On a robot's left side a gold rib sweeps from the front round to the flank. Wanted: its outer piece. It is glued to the removable flank panel, and it must hide part of the seam to the belly shell without locking the two together.

Seen from the side (y to the rear, z above the floor):
- Surface of both shells, smooth through these superelliptic sections (z: half width / front y / centre y / exponent): 1110: 108 / −109 / 8 / 2.7; 1170: 113 / −115 / 5 / 2.7; 1220: 118 / −126 / 0 / 2.5.
- Seam at y −58; the flank panel lies behind it, comes off sideways, and ends at z 1214.
- The rib's inner piece ends at about y −94 at z 1191 and y −82 at z 1168.
- Red armour below, up to z 1164; a sunk vent begins at y −16.
- Glue line 0.15; no more than 8 proud.
- Touched, never loaded. Make 60 a year.

The piece wraps a curved corner of the body, so it is sintered in PA12 to the surface of the shells and painted gold.

It is 73 long and 38 high, from y −93 to −20. Only the part behind the seam gets glue. The front 35 or so reaches over the belly shell with the same 0.15 gap but no bond, so the seam is hidden and the flank panel still comes off sideways with its tip.

That free front end sets the thickness. Standing 5 off the surface at the tail and 5.4 round the corner at the front, it is 4.9 to 5.3 thick and solid, stiff enough not to flutter when it is touched.

The outline is cut square to the side view. The broad front end continues the inner piece, and the tail narrows to about 11 and stops 4 short of the vent. Below, it keeps 3 from the red armour.

The part in FreeCAD (millimetres):

```python
"""Gold tip left."""

import math
import FreeCAD as App
import Part
from FreeCAD import Vector

BOND = 0.15  # glue line on the flank panel, and the free gap over the belly shell
FAR = 600  # clear of any piece
sin, cos = (lambda a: math.sin(math.radians(a))), (lambda a: math.cos(math.radians(a)))


def oval(row, turn):
    """The point of a row (z, x0, x1, y0, y1, front, back, mid) at an angle from +x; front and back: 2 an ellipse, 4 nearly square."""
    z, x0, x1, y0, y1, front, back, mid = row
    power, deep = (back, y1 - mid) if sin(turn) > 0 else (front, y0 - mid)
    return Vector((x0 + x1) / 2 + (x1 - x0) / 2 * math.copysign(abs(round(cos(turn), 9)) ** (2 / power), cos(turn)), mid + deep * abs(round(sin(turn), 9)) ** (2 / power), z)


def spaced(row, start, count):
    """Points at even steps along half of a row."""
    fine = [oval(row, start + k * 0.75) for k in range(241)]
    run = [0]
    for a, b in zip(fine, fine[1:]):
        run.append(run[-1] + (b - a).Length)
    points = [fine[0]]
    for k in range(1, count):
        s = run[-1] * k / count
        i = max(j for j, length in enumerate(run) if length <= s)
        points.append(fine[i] + (fine[i + 1] - fine[i]) * ((s - run[i]) / (run[i + 1] - run[i])))
    return points + [fine[-1]], run[-1] / count


def spline(points, first, last):
    """A cubic curve through points at parameters 0, 1, 2..., with the given derivatives at its ends."""
    n = len(points) - 1
    ratios, parts = [0], [first]
    for k in range(1, n):
        ratio = 1 / (4 - ratios[-1])
        parts.append(((points[k + 1] - points[k - 1]) * 3 - parts[-1]) * ratio)
        ratios.append(ratio)
    slopes = parts + [last]
    for k in range(n - 1, 0, -1):
        slopes[k] = parts[k] - slopes[k + 1] * ratios[k]
    poles = [points[0], points[0] + first * (1 / 3)]
    for k in range(1, n):
        bend = (points[k + 1] - points[k]) * 3 - slopes[k] * 2 - slopes[k + 1]
        poles.append(points[k] - bend * (1 / 3))
    poles += [points[n] - last * (1 / 3), points[n]]
    curve = Part.BSplineCurve()
    curve.buildFromPolesMultsKnots(poles, [4] + [1] * (n - 1) + [4], [float(k) for k in range(n + 1)], False, 3)
    return curve.toShape()


def section(row, count=12):
    edges = []
    for start, way in ((0, 1), (180, -1)):
        points, step = spaced(row, start, count)
        edges.append(spline(points, Vector(0, way * step, 0), Vector(0, -way * step, 0)))
    return Part.Wire(edges)


def even(rows, count):
    """Rows at even steps, on curves that pass through the given ones and never overshoot them."""
    steps = [math.hypot(b[0] - a[0], max(abs(v - u) for u, v in zip(a[1:5], b[1:5]))) for a, b in zip(rows, rows[1:])]
    rates = [[(v - u) / h for u, v in zip(a, b)] for a, b, h in zip(rows, rows[1:], steps)]
    slopes = [rates[0], *([2 * p * q / (p + q) if p * q > 0 else 0 for p, q in zip(a, b)] for a, b in zip(rates, rates[1:])), rates[-1]]
    out = []
    for i in range(count):
        s, k = i * sum(steps) / (count - 1), 0
        while k < len(steps) - 1 and s > steps[k]:
            s, k = s - steps[k], k + 1
        t, h = s / steps[k], steps[k]
        out.append([(1 + 2 * t) * (1 - t) ** 2 * a + t * (1 - t) ** 2 * h * p + t * t * (3 - 2 * t) * b + t * t * (t - 1) * h * q for a, b, p, q in zip(rows[k], rows[k + 1], slopes[k], slopes[k + 1])])
    return out


def sunk(rows, depth):
    """The rows of the surface that lies so deep under the given one."""
    out = []
    for k, row in enumerate(rows):
        a, b = rows[max(k - 1, 0)], rows[min(k + 1, len(rows) - 1)]
        lean = [math.atan2((b[i] - a[i]) * way, b[0] - a[0]) for i, way in zip((1, 2, 3, 4), (1, -1, 1, -1))]
        drop = depth * sum(map(math.sin, lean)) / 4
        inward = [max((abs(depth) - math.copysign(1, depth) * drop * math.sin(t)) / math.cos(t), 0.2 * abs(depth)) for t in lean]
        out.append([row[0] - drop, *(row[i] + way * math.copysign(min(w, 2.5 * abs(depth)), depth) for i, way, w in zip((1, 2, 3, 4), (1, -1, 1, -1), inward)), *row[5:]])
    return out


def skin(rows, depth=0, count=22):
    """A smooth solid through rows that rise along z, or the one so deep under it."""
    return Part.makeLoft([section(row) for row in sunk(even(rows, count), depth)], True, False, False, 8)


TORSO_ROWS = ((868, -40, 40, -80, 70, 3, 3, 0), (900, -66, 66, -98, 95, 3, 3.2, 0), (945, -86, 86, -98, 108, 2.8, 3.4, 0), (990, -101, 101, -96, 113, 2.7, 3.6, 5),
              (1040, -103, 103, -105, 115, 2.7, 3.6, 8), (1110, -108, 108, -109, 117, 2.7, 3.6, 8), (1170, -113, 113, -115, 118, 2.7, 3.4, 5), (1220, -118, 118, -126, 118, 2.5, 3.2, 0),
              (1265, -125, 125, -131, 116, 2.5, 3, -5), (1305, -131, 131, -129, 111, 2.7, 3, -5), (1335, -131, 131, -114, 104, 3, 3, -5), (1360, -122, 122, -96, 96, 3, 3, -2),
              (1376, -100, 100, -76, 87, 2.6, 2.8, 4), (1385, -66, 66, -56, 76, 2.2, 2.2, 10))
RIB_OUTER = [(-93, 1194), (-76, 1196), (-55, 1205), (-20, 1203), (-22, 1192), (-48, 1187), (-62, 1167), (-80, 1167)]

profile = Part.makePolygon([Vector(60, y, z) for y, z in RIB_OUTER + RIB_OUTER[:1]])
rib = Part.Face(profile).extrude(Vector(FAR - 60, 0, 0))
tip = skin(TORSO_ROWS, -5).common(rib).cut(skin(TORSO_ROWS, -BOND))

result = tip
Part.show(result)
```
